We need the hub that makes a printing drum turn with its shaft, in one angular position only. The shaft is 7.94 mm and has one keyseat, 2.45 mm wide and 1.6 mm deep. A bought 10-32 spring plunger, 19 mm long with a 2.36 mm nose, drops into it from the hub. The plunger's axis must lie 135 degrees clockwise from the drum's open side, seen from outside this end, and 53.7 mm from the drum's mid-length. The drum's head is tinned steel, 0.61 mm thick, with its outer face at 50.1 mm. The shaft's bearing begins at 57.7 mm, and about 0.5 mm of end play is wanted there. The inside of the drum is full of ink, so keep the plunger out of it. The torque is 0.5 N m at most. One per machine, 12,000 a year.

Between head and bearing there are 7.6 mm. A collar 7.1 mm long leaves the end play and lies wholly outside the head, clear of the ink. The 4.83 mm thread sits in the middle of that length, with 1.1 mm of brass on each side.

The collar is 19 mm in diameter, so the thread is 5.5 mm long, about seven turns. That holds the plunger upright against the side load on its nose: 500 / 3.2 = 156 N at full torque.

A 12 mm spigot, 3 mm long, passes through the head. It has a flat 5 mm from its axis, and the tapped hole is drilled 135 degrees from that flat. A matching hole in the head therefore sets the timing before the joint is soldered. The 8 mm bore runs freely on the shaft until the plunger drops in.

C360 brass turns and taps cleanly and takes solder. The flat is milled, and it also clocks the hub in the drilling jig.

The part in CadQuery (millimetres):

```python
"""Drive hub. Z = 0 is the head's outer face, 50.1 mm from the drum's mid-length; Z points out to the bearing, X to the drum's open side."""

from math import cos, radians, sin
import cadquery as cq

FRAME_W = 120
WALL_Y = FRAME_W / 2
SMALL_CHAMFER = 0.3
END_PLAY = 0.5
SHAFT_BORE = 8
BUSH_L = 2.3
HEAD_T = 0.61
HEAD_Y = 43.5
CONE_H = 6
DRIVE_HUB_D = 19
SPIGOT_D, SPIGOT_L, SPIGOT_FLAT = 12, 3, 5  # the flat clocks a hub in its head
HUB_Y = HEAD_Y + CONE_H + HEAD_T
HUB_L = WALL_Y - BUSH_L - END_PLAY - HUB_Y
CATCH_UP = 115
PLUNGER_D = 4.83
PLUNGER_Y = HUB_Y + HUB_L / 2
KEYSEAT_ANGLE = -90
CRANK_ANGLE, DRUM_ANGLE = 75, -35
PLUNGER_ANGLE = CRANK_ANGLE + KEYSEAT_ANGLE + CATCH_UP


def polar(length, angle):
    return cq.Vector(length * cos(radians(angle)), length * sin(radians(angle)), 0)


PLUNGER_WAY, PLUNGER_Z = polar(1, DRUM_ANGLE - PLUNGER_ANGLE), PLUNGER_Y - HUB_Y


def hub_body(d):
    """A collar that stands on a head's cone, with its spigot through it."""
    spigot = cq.Workplane("XY").circle(SPIGOT_D / 2).extrude(-SPIGOT_L)
    flat = (
        cq.Workplane("XY")
        .box(SPIGOT_D, SPIGOT_D, SPIGOT_L, centered=(False, True, False))
        .translate((SPIGOT_FLAT, 0, -SPIGOT_L))
    )
    return (
        cq.Workplane("XY")
        .circle(d / 2)
        .extrude(HUB_L)
        .union(spigot)
        .faces(">Z")
        .workplane(origin=(0, 0, 0))
        .hole(SHAFT_BORE)
        .faces("<Z or >Z")
        .edges()
        .chamfer(SMALL_CHAMFER)
        .cut(flat)
    )


body = hub_body(DRIVE_HUB_D)
plunger_hole = (
    cq.Workplane(cq.Plane(origin=(0, 0, PLUNGER_Z), xDir=(0, 0, 1), normal=PLUNGER_WAY))
    .circle(PLUNGER_D / 2)
    .extrude(DRIVE_HUB_D / 2)
)

result = body.cut(plunger_hole)
```
